Cover for the terminals of a 22 mm motor; it must also keep any pull on the leads off the solder. Heights are from the motor's axis, and lengths run forward along the shaft from the middle of the board.
- Board: 7.9 mm wide, 12.6 long, 0.8 thick, underside at 12.25.
- Motor post under the board: 8.64 mm wide and 4.4 long, its middle at 0.2, top at 11.4. It has a ledge along each side, with its underside at 10.85 and a 7.4 mm neck below.
- Case: 22 mm across.
- Four pins at ±2.8 mm across, 1.2 mm each side of the post's middle, soldered from above after the cover is on.
- Four leads, 1.3 mm across, at ±3.7 and ±5.55, all leaving on one side. Their solder lands are on top of the board, at ±3.7 and ±5.35. Each is 0.9 mm wide and runs across the board, from 1.75 mm off its middle on the side where the leads leave to 3.45 mm on the other. The solder stands 0.55 mm high.
- Pull: 20 N on the leads together.
- Room: up to 16 mm. 200,000 a year.

Each lead has to be held before it reaches its solder. It enters one side wall through a slot 1.1 mm wide, which squeezes the 1.3 mm insulation, and passes under the board, where the 1.25 mm above the case squeeze it by 0.05 mm. In the opposite wall it turns up round a bar 0.8 mm high and comes back through an eye of 1.35 mm to its land. The turn round the bar takes the pull.

The block is moulded in PA6, tough enough for a snap. The middle of each side wall runs down as a skirt to 10.3 mm, just above the case. A barb on it reaches 0.35 mm inward under the post's ledge, with 0.03 mm of play.

The window over the pins, 8.7 × 4.6 mm, lets the iron in. It also lets the mould's upper half reach down and form the barbs, so they need no slide. Only the four eyes need one.

Four ribs inside locate the board with 0.05 mm a side. The block is 10 × 14.9 mm, and its top is at 14.3 mm.

The model, in CadQuery:

```python
"""Terminal block. A cover over the board. The middle of each side wall runs down as a skirt, with a barb that snaps under the post's ledge."""

import cadquery as cq

CASE_D = 22
CASE_R = CASE_D / 2
LEAD_IN = 0.2
POST_SHIFT = 0.2
LEDGE_Y, LEDGE_PLAY = 10.85, 0.03  # the block snaps under a ledge on each side of the post
BOARD = (7.9, 12.6, 0.8)
BOARD_Y, BOARD_PLAY = 12.25, 0.05
BOARD_TOP = BOARD_Y + BOARD[2]
BLOCK_WIDTH, BLOCK_REAR, BLOCK_FRONT, BLOCK_BOTTOM, BLOCK_TOP = 10, -7.9, 7, 10.8, 14.3
BLOCK_CORNER, BLOCK_EDGE, BLOCK_DRAFT = 0.6, 0.3, 1
WINDOW = (8.7, 4.6)
SKIRT_T, SKIRT_BOTTOM = 0.5, 10.3
BARB, BARB_LENGTH = 0.35, 3.6
RECESS_WIDTH, RECESS_DEPTH, RECESS_REAR = 4, 0.6, -7.1
CHANNEL = 1.35
PINCH = 1.1
BAR_Y, BAR_HEIGHT = 12, 0.8  # each lead turns round a bar in the wall at -X, opposite the one it enters
LEAD_Z = {"tan": -5.55, "yellow": -3.7, "brown": 3.7, "black": 5.55}
BLOCK_HEIGHT = BLOCK_TOP - BLOCK_BOTTOM


def block_outside():
    """Z is up from the motor's axis, and +Y points to the rear from the middle of the board."""
    profile = cq.Sketch().rect(BLOCK_WIDTH, BLOCK_FRONT - BLOCK_REAR).vertices().fillet(BLOCK_CORNER).reset()
    return (
        cq.Workplane("XY", origin=(0, -(BLOCK_REAR + BLOCK_FRONT) / 2, BLOCK_BOTTOM))
        .placeSketch(profile)
        .extrude(BLOCK_HEIGHT, taper=BLOCK_DRAFT)
        .faces(">Z")
        .edges()
        .fillet(BLOCK_EDGE)
    )


def block_windows():
    """What opens upward: the window over the pins, and on each side of it a recess with two slots over the leads' lands."""
    inner, outer = LEAD_Z["brown"] - CHANNEL / 2, LEAD_Z["black"] + CHANNEL / 2
    window = cq.Workplane("XY", origin=(0, -POST_SHIFT, BOARD_TOP)).rect(*WINDOW).extrude(BLOCK_HEIGHT)
    slots = (
        cq.Workplane("XY", origin=(0, 0, BOARD_TOP))
        .pushPoints([(0, -z) for z in LEAD_Z.values()])
        .rect(RECESS_WIDTH, CHANNEL)
        .extrude(BLOCK_HEIGHT)
    )
    rear = (
        cq.Workplane("XY", origin=(0, inner, BLOCK_TOP - RECESS_DEPTH))
        .rect(RECESS_WIDTH, -RECESS_REAR - inner, centered=(True, False))
        .extrude(BLOCK_HEIGHT)
    )
    front = (
        cq.Workplane("XY", origin=(0, -outer, BLOCK_TOP - RECESS_DEPTH))
        .rect(RECESS_WIDTH, outer, centered=(True, False))
        .extrude(BLOCK_HEIGHT)
    )
    return window.union(slots).union(rear).union(front)


def block_room():
    """What opens downward: the board's seat between four ribs, the cores' channels, and the leads' slots in both side walls."""
    wall, rib = WINDOW[0] / 2, (LEAD_Z["brown"] + LEAD_Z["black"]) / 2
    room = (
        cq.Workplane("XY", origin=(0, 0, BOARD_TOP))
        .rect(WINDOW[0], BOARD[1] + 2 * BOARD_PLAY)
        .extrude(-BLOCK_HEIGHT)
        .rarray(BOARD[0] + 2 * BOARD_PLAY + 1, 2 * rib, 2, 2)
        .rect(1, 2 * (LEAD_Z["black"] - rib) - CHANNEL)
        .cutBlind(-BLOCK_HEIGHT)
    )
    for z in LEAD_Z.values():
        channel = cq.Workplane("XY", origin=(-wall, -z, BAR_Y + BAR_HEIGHT / 2)).box(
            wall - RECESS_WIDTH / 2, CHANNEL, CHANNEL, centered=(False, True, False)
        )
        under_bar = cq.Workplane("XY", origin=(-2 * wall, -z, BAR_Y - BAR_HEIGHT / 2 - CHANNEL)).box(
            wall, CHANNEL, CHANNEL, centered=(False, True, False)
        )
        slot = (
            cq.Workplane("YZ", origin=(wall, -z, BLOCK_BOTTOM))
            .polyline([(-PINCH / 2 - LEAD_IN, 0), (PINCH / 2 + LEAD_IN, 0), (PINCH / 2, 0.3), (PINCH / 2, BOARD_Y - BLOCK_BOTTOM),
                       (-PINCH / 2, BOARD_Y - BLOCK_BOTTOM), (-PINCH / 2, 0.3)])
            .close()
            .extrude(wall)
        )
        room = room.union(channel).union(under_bar).union(slot)
    saddle = cq.Workplane("XZ").circle(CASE_R).extrude(-BLOCK_REAR, both=True)
    return room.union(saddle)


def block_eyes():
    """The four holes over the bars, through the wall at -X."""
    return (
        cq.Workplane("XY")
        .pushPoints([(-WINDOW[0] / 2 - BLOCK_WIDTH, -z, BAR_Y + BAR_HEIGHT / 2) for z in LEAD_Z.values()])
        .box(BLOCK_WIDTH, CHANNEL, CHANNEL, centered=(False, True, False))
    )


outside, windows, room, eyes = block_outside(), block_windows(), block_room(), block_eyes()
wall, catch = WINDOW[0] / 2, LEDGE_Y - LEDGE_PLAY
block = outside.cut(windows).cut(room).cut(eyes)
for side in (-1, 1):
    skirt = cq.Workplane("XY", origin=(side * (wall + SKIRT_T / 2), -POST_SHIFT, SKIRT_BOTTOM)).box(
        SKIRT_T, WINDOW[1], BLOCK_BOTTOM - SKIRT_BOTTOM, centered=(True, True, False)
    )
    barb = (
        cq.Workplane("XZ", origin=(0, -POST_SHIFT, 0))
        .polyline([(side * wall, SKIRT_BOTTOM), (side * wall, catch), (side * (wall - BARB), catch), (side * (wall - BARB), catch - 0.1)])
        .close()
        .extrude(BARB_LENGTH / 2, both=True)
    )
    block = block.union(skirt).union(barb)

result = block
```
